Gas passes between a vacuum flange and a 1/4 inch line through this tube-like piece, which also carries the line's metal face seal. From its flange end, the flange offers a 6.4 mm port round the first 0.6 mm, where the permanent leak-tight joint is made, then a socket of 8.900 to 8.915 mm from 2.5 to 10.0 mm that must hold the piece without play. A loose nut with a 9.1 mm bore and 0.2 mm bore chamfers slides behind the head and pushes it toward the line from 29.1 mm, over a ring out to 12 mm diameter. The seal's crest lies at 33.9 mm on a 7.85 mm circle, against a gasket 0.7 mm thick that closes by up to 0.35 mm between two such seals, and the head must pass a 12.7 mm opening. It sees 150 N sideways at the crest, 450 °C and 1e-12 mbar, must conduct 0.25 l/s of nitrogen in molecular flow, and is made 1,000 times a year.

Conductance sets the bore: 4.6 mm gives 12.1 x 0.46³ / (3.39 + 1.33 x 0.46) = 0.29 l/s. The neck is 8.92 mm, a light press fit in the socket. The push bends it with 3.6 N m at the socket's mouth, or 56 MPa on 64.7 mm³.

A 6.35 mm tail with a 0.875 mm wall enters the port, thin enough to fuse to its edge without filler. The shoulder at 2.5 mm sets the height.

The 12.65 mm collar passes the opening and gives the nut its ring to push on. Its 0.25 mm root radius fits inside the nut's clearance and chamfer when the nut is centred. The bead has a 1.0 mm radius and stands 0.7 mm proud, so the land stays off the gasket after it closes.

I turn it from 316L bar, which has low carbon for welding. The bead is polished, since one scratch across it leaks.

CAD program (FreeCAD, mm):

```python
"""Gland."""

from math import sqrt

import FreeCAD as App
import Part
from FreeCAD import Vector

EDGE_BREAK = 0.15
ROOT_R = 0.25
WELD_Z = 2.7  # from the flange's sealing face to the gland's tail end (z = 0 here), inside the port
SEAT_D = 8.9  # socket that grips the gland's neck and takes the line's bending off the weld
SEAT_Z = 5.2  # from the same face to the socket's floor, which sets the gland's height
SEAT_R = 0.15
GLAND_L = 33.9  # to the crest of the bead
BORE = 4.6
MOUTH_D = 5.0
MOUTH_Z = GLAND_L - 1.1
MOUTH_TAPER = 3.0  # length of the blend into the bore
BEAD_D = 7.85
BEAD_R = 1.0
BEAD_H = 0.7
BEAD_W = 2 * sqrt(BEAD_H * (2 * BEAD_R - BEAD_H))
LAND_Z = GLAND_L - BEAD_H
HEAD_D = 11.4
HEAD_CHAMFER = 0.3
COLLAR_D = 12.65
COLLAR_Z = GLAND_L - 4.8
COLLAR_T = 1.2
NECK_D = SEAT_D + 0.02  # light press fit, H7/p7
LEAD_L = 0.5  # lead-in of the fit
TAIL_D = 6.35  # 1/4 inch tube end
TAIL_L = SEAT_Z - WELD_Z


def chamfered(before, corner, after, length):
    """The two points that replace a chamfered corner of the section."""
    return [corner + (p - corner).normalize() * length for p in (before, after)]


def corners(solid, *points):
    """The circular edges of a turned solid that pass through these points of its section."""
    return [e for p in points for e in solid.Edges
            if isinstance(e.Curve, Part.Circle)
            and abs(e.Curve.Radius - p.x) < 1e-4 and abs(e.Curve.Center.z - p.z) < 1e-4]


bead_in = Vector(BEAD_D / 2 - BEAD_W / 2, 0, LAND_Z)
mouth, weld_end, tail_root = Vector(MOUTH_D / 2, 0, MOUTH_Z), Vector(BORE / 2, 0, 0), Vector(TAIL_D / 2, 0, TAIL_L)
taper_end = Vector(BORE / 2, 0, MOUTH_Z - MOUTH_TAPER)
neck_root, collar_back = Vector(NECK_D / 2, 0, COLLAR_Z), Vector(COLLAR_D / 2, 0, COLLAR_Z)
collar_rim, head_root = Vector(COLLAR_D / 2, 0, COLLAR_Z + COLLAR_T), Vector(HEAD_D / 2, 0, COLLAR_Z + COLLAR_T)
head_rim = Vector(HEAD_D / 2, 0, LAND_Z)

# root fillet between the land and the outside of the bead
bead_center = Vector(BEAD_D / 2, 0, GLAND_L - BEAD_R)
root_dz = LAND_Z + ROOT_R - bead_center.z
root_dx = sqrt((BEAD_R + ROOT_R) ** 2 - root_dz ** 2)
root_center = bead_center + Vector(root_dx, 0, root_dz)
land_end = root_center - Vector(0, 0, ROOT_R)
bead_out = bead_center + Vector(root_dx, 0, root_dz) * (BEAD_R / (BEAD_R + ROOT_R))
root_mid = root_center + ((land_end + bead_out) * 0.5 - root_center).normalize() * ROOT_R

outline = Part.makePolygon(
    [bead_in]
    + chamfered(bead_in, mouth, taper_end, EDGE_BREAK)
    + [taper_end, weld_end, Vector(TAIL_D / 2, 0, 0), tail_root,
       Vector(SEAT_D / 2 - SEAT_R, 0, TAIL_L), Vector(NECK_D / 2, 0, TAIL_L + LEAD_L), neck_root]
    + chamfered(neck_root, collar_back, collar_rim, EDGE_BREAK)
    + chamfered(collar_back, collar_rim, head_root, HEAD_CHAMFER)
    + [head_root]
    + chamfered(head_root, head_rim, land_end, HEAD_CHAMFER)
    + [land_end])
root = Part.Arc(land_end, root_mid, bead_out).toShape()
bead = Part.Arc(bead_out, Vector(BEAD_D / 2, 0, GLAND_L), bead_in).toShape()
section = Part.Face(Part.Wire(outline.Edges + [root, bead]))

gland = section.revolve(Vector(0, 0, 0), Vector(0, 0, 1), 360)
gland = gland.makeFillet(ROOT_R, corners(gland, tail_root, neck_root, head_root))

result = gland
Part.show(result)
```
